Inside each sprocket of a model excavator stands a fixed hollow axle, which carries the sprocket and houses its gearbox. From its back face, which bolts to a 35 mm gearbox flange with four M2.5 screws on a 30 mm circle, two 25 x 32 x 4 mm ball bearings begin at 4.5 and 14.5 mm, inside a drum of 32 mm bore; the gearbox, 22.26 mm across, enters from behind to 15.5 mm, its last disc turns up to 17.4 mm, and a 4 mm output shaft goes on to a sun gear between three planets that start at 21.8 mm and turn on fixed 4 mm pins on an 18 mm circle. The chain pulls with up to 304 N midway along the sprocket, 12.5 mm from the back face, each planet pin takes 143 N, and twenty are needed a year.

Bearing seats and gearbox bore must share one axis, so this is a turned part. Free-cutting stainless steel gives clean seats that do not rust.

The bore is 22.3 mm, which leaves a 1.35 mm wall under the bearings. At the flange the chain bends it with 304 N × 9 mm, and 563 mm³ of section keeps that to 5 MPa.

A 4 mm wall closes the front. It holds the three planet pins and an 8 mm bush for the output shaft, both pressed in. The snap-ring groove, 24 mm in diameter, lies over this wall and not over the thin tube. It suits a ring without lugs, since lugs would foul the drum.

The shoulder behind the first bearing is 27 mm, so it touches only the inner ring. The back flange is 3.5 mm thick, with four M2.5 threads.

The part in build123d (millimetres):

```python
"""Spindle. z points to the front, from the sprocket's middle; the back face lies at z = -12.5."""

import math
from build123d import *

LEAD_IN = 0.3
TIGHT = 0.03  # interference of a pressed pin or bush
FRAME_HALF = 14
BEARING_IN = 25  # 6705
BEARING_W = 4
BEARING_AT = (-8, 2)
CIRCLIP_ROOT, CIRCLIP_GROOVE = 24, 1.3  # for a snap ring SW 25, which has no lugs
SPINDLE_FLANGE = 35
SPINDLE_CIRCLE = 30
SPINDLE_END = 9
SPINDLE_BORE = 22.3
SPINDLE_WALL = 4  # at its end
TRAVEL_MODULE = 0.5
SUN_TEETH = 18
PLANET_PIN = 4
PLANET_R = TRAVEL_MODULE * SUN_TEETH
OUTPUT_BUSH = 8
GEARBOX_FLANGE = 1.5  # thickness; it lies against the back face
UP = (0, 0, 1)
DOWN = (0, 0, -1)
AHEAD = (1, 0, 0)
FROM_FACE = (Align.CENTER, Align.CENTER, Align.MIN)


def polar(r, angle, centre=(0, 0)):
    return (centre[0] + r * math.cos(math.radians(angle)), centre[1] + r * math.sin(math.radians(angle)))


def outline(corners):
    """The face within these corners."""
    ends = []
    for before, corner, after in zip(corners[-1:] + corners[:-1], corners, corners[1:] + corners[:1]):
        at = Vector(*corner[:2])
        back, on = (Vector(*before[:2]) - at).normalized(), (Vector(*after[:2]) - at).normalized()
        half, r = math.radians(back.get_angle(on)) / 2, corner[2] if len(corner) > 2 else 0
        ends.append((at + back * r / math.tan(half), at + (back + on).normalized() * (r / math.sin(half) - r), at + on * r / math.tan(half))
                    if r else (at,))
    edges = []
    for this, following in zip(ends, ends[1:] + ends[:1]):
        edges += [Edge.make_three_point_arc(*this)] if len(this) == 3 else []
        edges.append(Edge.make_line(this[-1], following[0]))
    face = Face(Wire(edges))
    return face if face.normal_at().Z > 0 else -face


def aim(at, way, x=None):
    """A place whose z points this way."""
    return Location(Plane(at, x_dir=x or (AHEAD if abs(way[0]) < 1e-6 else UP), z_dir=way))


def drill(d, depth, way, *points):
    with Locations(*[aim(p, way) for p in points]):
        Cylinder(d / 2, depth, align=FROM_FACE, mode=Mode.SUBTRACT)


def circle_of(d, count, start=0, z=None):
    return [polar(d / 2, start + 360 * k / count) + (() if z is None else (z,)) for k in range(count)]


def half_section(*corners):
    """(diameter, z) corners, as the face that is revolved about z."""
    return Plane.XZ * outline([(d / 2, z) for d, z in corners])


shoulder, clip, back, floor = BEARING_AT[0], BEARING_AT[1] + BEARING_W + 0.1, GEARBOX_FLANGE - FRAME_HALF, SPINDLE_END - SPINDLE_WALL
with BuildPart() as spindle:
    revolve(half_section((SPINDLE_BORE + 2 * LEAD_IN, back), (SPINDLE_FLANGE, back), (SPINDLE_FLANGE, shoulder - 1),
                         (BEARING_IN + 2, shoulder - 1), (BEARING_IN + 2, shoulder), (BEARING_IN, shoulder),
                         (BEARING_IN, clip), (CIRCLIP_ROOT, clip), (CIRCLIP_ROOT, clip + CIRCLIP_GROOVE), (BEARING_IN, clip + CIRCLIP_GROOVE),
                         (BEARING_IN, SPINDLE_END - LEAD_IN), (BEARING_IN - 2 * LEAD_IN, SPINDLE_END), (OUTPUT_BUSH - TIGHT, SPINDLE_END),
                         (OUTPUT_BUSH - TIGHT, floor), (SPINDLE_BORE, floor), (SPINDLE_BORE, back + LEAD_IN)), Axis.Z)
    drill(2.5, shoulder - 1 - back, UP, *circle_of(SPINDLE_CIRCLE, 4, 45, back))
    drill(PLANET_PIN - TIGHT, SPINDLE_WALL, DOWN, *circle_of(2 * PLANET_R, 3, 0, SPINDLE_END))

result = spindle.part
```
